On a harvester head's roller arm, this piece fills the gap on the arm's pin between a spherical bearing and the flange of the arm's bush, and passes the arm's weight and half the tree's, together 7 kN, along the pin. From the bearing's centre, its inner ring ends at 20 mm, with a face 44.7 mm across, and the bush's flange, 62 mm across, begins at 33 mm; the pin measures 39.94 mm. The pin leans up to 12.5° in the bearing, whose fixed housing has an opening of 62 mm ending 16.8 mm from the same centre. Two go into each head, 120 a year.

Length and bore follow from the neighbours: 13 mm, and 40.2 mm so that it slides over the pin. The outside diameter is the real choice.

It must cover the bearing ring's 44.7 mm face, yet stay out of the housing when the pin leans. At 48 mm, the edge swings out to a radius of 27.8 mm at 12.5°, inside the opening's 31 mm. Made as wide as the bush's flange, 62 mm, it would reach 34.6 mm and strike the housing.

It touches the bearing's ring on 300 mm², so 7 kN presses with 23 MPa. Plain S355 bar is ample, turned and bored in one go.

The part in CadQuery (millimetres):

```python
"""Arm spacer. z = 0 is its end on the bearing's inner ring, 20 mm from the bearing's centre."""

import cadquery as cq

ARM_PIN = 40
HUB_SPAN = (36, 218)
ARM_BUSH = (ARM_PIN + 0.1, 48, 45, 62, 3)
ARM_BEARING = (40, 68, 40, 22, 60)  # GE 40 FW: bore, outside, inner and outer width, sphere

spacer = (
    cq.Workplane("XY")
    .circle(48 / 2)
    .circle(ARM_PIN / 2 + 0.1)
    .extrude(HUB_SPAN[0] - ARM_BUSH[4] - ARM_BEARING[2] / 2)
)

result = spacer
```
